An arm's turntable needs more balance weight in front of its vertical axis. Two identical plates, one on the other, go on top of its counterweight; each must weigh at least 1.2 kg, with its centre of mass ahead of the axis.

They lie on a flat plate that is 75 mm wide behind the axis and flares forward to 200 mm radius, 33° each side. M6 screws from above pass through both plates: two on the centreline, 45 and 90 mm ahead of the axis, and two 65 mm behind it, 24 mm either side. Two bolt heads, 10 mm across, stand at 190 mm radius, 29° each side. The arm sweeps low from 103 mm behind the axis. Its motors pass over the flat plate too: 15 mm above it from 71 to 96 mm behind the axis, and 21 mm above it nearer the axis. Outdoors; 48 plates a year.

Weight in little height, outdoors, points to stainless steel plate. I cut it by laser from 6 mm 304 and deburr it; it needs no coating that could chip.

The outline follows the plate below: 75 mm wide at the back, then flaring from 20 mm ahead of the axis to 33° each side. It stops at 168 mm radius, because the bolt heads begin at 185 mm. At the back it ends 90 mm behind the axis. That takes in the rear screws at 65 mm and stays 13 mm short of the arm's low sweep. The two plates together are 12 mm high, which leaves 3 mm under the motors, and the rear screws' heads stand where there is 21 mm.

The area is about 27,200 mm², so a plate weighs 27,200 x 6 x 8.0 x 10⁻⁶ = 1.3 kg. The wide part lies in front, which puts the centre of mass about 60 mm ahead of the axis.

Four 6.6 mm holes pass the M6 screws. The front corners are rounded to 4 mm, since this edge swings past people's hands.

The model, in FreeCAD:

```python
"""Fan cap. The turntable's axis is z, and ahead of it is -y."""

import math
import FreeCAD as App
import Part
from FreeCAD import Vector

BAR_W = 75
FAN_HALF = 33
FAN_T = 6
FAN_START = 20
CAP_R = 168
FAN_SCREWS_U = (-65, 45, 90)
CLEAR = {1.6: 1.8, 2: 2.4, 2.5: 2.9, 3: 3.4, 4: 4.5, 5: 5.5, 6: 6.6, 8: 9, 10: 11}
SIDES = (-1, 1)


def polar(radius, degrees):
    return radius * math.cos(math.radians(degrees)), radius * math.sin(math.radians(degrees))


def holes(shape, places, d, depth, z=0):
    """Holes that go down from points (x, y) at height z."""
    return shape.cut([Part.makeCylinder(d / 2, depth, Vector(x, y, z - depth)) for x, y in places])


FAN_SCREW_AT = [(0, -u) for u in FAN_SCREWS_U[1:]]
TAIL_SCREWS = [(side * 24, -FAN_SCREWS_U[0]) for side in SIDES]


def fan_outline(radius, tail, waist=BAR_W / 2):
    """A sector that flares from a straight tail."""
    left = Vector(*polar(radius, -90 - FAN_HALF), 0)
    right = Vector(*polar(radius, -90 + FAN_HALF), 0)
    arc = Part.Arc(left, Vector(0, -radius, 0), right).toShape()
    sides = Part.makePolygon([
        right,
        Vector(waist, -FAN_START, 0),
        Vector(waist, tail, 0),
        Vector(-waist, tail, 0),
        Vector(-waist, -FAN_START, 0),
        left,
    ])
    return Part.Face(Part.Wire([arc] + sides.Edges))


plate = fan_outline(CAP_R, 90).extrude(Vector(0, 0, FAN_T))
# The upright edges at the two ends of the arc
corners = [e for e in plate.Edges
           if abs(e.CenterOfMass.z - FAN_T / 2) < 0.01 and e.CenterOfMass.y < -FAN_START - 1]
plate = plate.makeFillet(4, corners)
plate = holes(plate, FAN_SCREW_AT + TAIL_SCREWS, CLEAR[6], FAN_T, FAN_T)

result = plate
Part.show(result)
```
